Three small servo motors in a robot's forearm and elbow should share one mounting plate, so 4,500 are needed a year.

All have a 40 mm square face, a 30 mm pilot and four M3 threads on a 46 mm circle at 45°. The heaviest weighs 540 g and is 84 mm long.

Taking the motor's axis as origin:
- the casting offers a ledge along one side only, with two M4 threads at (±11, 27) mm; the ledge's pocket ends at 32.8 mm
- the motor must shift 2.4 mm along x to tighten its belt, which runs within 10° of that direction
- the heaviest motor gives up to 0.96 N m, through a pulley of 14.8 mm pitch radius whose belt runs 9.7 mm in front of the motor's face
- along x the pocket leaves room from −21 to +25 mm
- the plate may face either way up

Only one side can be bolted down, so the plate is the motor's own 40 mm square with one edge carried out to 32 mm. At 27 mm the M4 heads clear the motor's body, and the edge stays inside the 32.8 mm pocket.

Two slots, 4.5 wide with 2.4 mm of travel, point along x; in the tightest pocket the last 0.2 mm at one end is lost. The belts lie up to 10° off that line, which still turns 98% of the movement into tension. Left and right are alike, so the plate works either way up.

Thickness is 2 mm. The heaviest motor's weight, 5.3 N at 42 mm, bends it with 0.22 N m. Its belt pulls with up to 65 N at 9.7 mm, which adds 0.63 N m. Even counting only the 9.7 mm of metal beside the 30.3 mm pilot hole, that is 132 MPa together. Mild steel yields at 235 MPa, which leaves room for the arm's accelerations.

One laser-cut shape in mild steel covers all three motors. It is tumbled and zinc plated.

The model, in CadQuery:

```python
"""Small motor plate."""

import cadquery as cq

CLEAR = {3: 3.4, 4: 4.5, 5: 5.5}

MOTOR_50 = dict(pilot=30, circle=46, screw=3)
SMALL_PLATE = dict(half=20, ear=32, thick=2, screws=[(-11, 27), (11, 27)])  # one plate for all three motors
TENSION = 2.4  # how far a motor plate slides in its slots

half = SMALL_PLATE["half"]

result = (
    cq.Workplane("XY", origin=(0, -half, 0))
    .box(2 * half, half + SMALL_PLATE["ear"], SMALL_PLATE["thick"], centered=(True, False, False))
    .edges("|Z")
    .fillet(3.5)
    .faces(">Z")
    .workplane(origin=(0, 0, 0))
    .hole(MOTOR_50["pilot"] + 0.3)
    .faces(">Z")
    .workplane(origin=(0, 0, 0))
    .polarArray(MOTOR_50["circle"] / 2, 45, 360, 4)
    .hole(CLEAR[MOTOR_50["screw"]])
    .faces(">Z")
    .workplane(origin=(0, 0, 0))
    .pushPoints(SMALL_PLATE["screws"])
    .slot2D(TENSION + CLEAR[4], CLEAR[4])
    .cutThruAll()
)
```
